Under a delivery robot's cargo bin, a removable floor covers the opening through which the electronics are serviced, and carries up to 300 N of goods. The opening is 188 × 340 mm in a level plastic stage, and four posts with M4 threads end flush with that stage at ±81 and ±149 mm from the opening's centre; the surroundings are dry, and 200 plates are made a year. The bin stands on the plate, and a dimple in its underside, 10 mm wide and 3 mm deep, clears the head of each screw.

Stage and post tops lie in one plane, so a flat sheet is enough and nothing needs bending. It is laser cut from 5052 and left uncoated, since it stays dry under the bin. Left square, the cut edges could cut the hand that lifts the plate out, so after the laser the outline is broken by 0.3 mm all round, above and below.

At 214 × 372 mm it laps the stage by 13 mm at the sides and 16 at the ends, so the plastic shares the load with the posts. Four 4.5 mm holes take the M4 screws, which are the only screws to undo to reach the electronics.

Thickness is 2 mm. Taken as held at its edges only, with 300 N spread over the opening, the sheet sees about 0.57 × 0.0047 MPa × (188/2)², or 24 MPa. That is far below the alloy's yield.

The model, in FreeCAD:

```python
"""Service plate. The cargo's floor, on the plastic stage and the four posts; it lifts out to bare the electronics."""

import FreeCAD as App
import Part
from FreeCAD import Vector

SIDES = (1, -1)  # left, right
ENDS = (-1, 1)  # front, rear
CLEAR = {3: 3.4, 4: 4.5, 6: 6.6}
THIN = 2
THICK = 3
CROSS_Y = 149
SHELF_SCREW_X = 81
SERVICE_PLATE = (214, 372, 16)
EDGE_BREAK = 0.3  # on the cut edges that a hand meets


def corners(width, length):
    return [(i * width / 2, j * length / 2) for i in SIDES for j in ENDS]


SHELF_HOLES = corners(2 * SHELF_SCREW_X, 2 * CROSS_Y)


def holes(points, d, depth=2 * THICK):
    return [Part.makeCylinder(d / 2, depth, Vector(x, y, -depth / 2)) for x, y in points]


width, length, radius = SERVICE_PLATE
screws = SHELF_HOLES

plate = Part.makeBox(width, length, THIN, Vector(-width / 2, -length / 2, 0))
upright = [e for e in plate.Edges if abs(e.CenterOfMass.z - THIN / 2) < 1e-4]
plate = plate.makeFillet(radius, upright)
for z in (0, THIN):  # lower, upper
    rim = [e for e in plate.Edges if abs(e.CenterOfMass.z - z) < 1e-4]
    plate = plate.makeChamfer(EDGE_BREAK, rim)
plate = plate.cut(holes(screws, CLEAR[4]))

result = plate
Part.show(result)
```
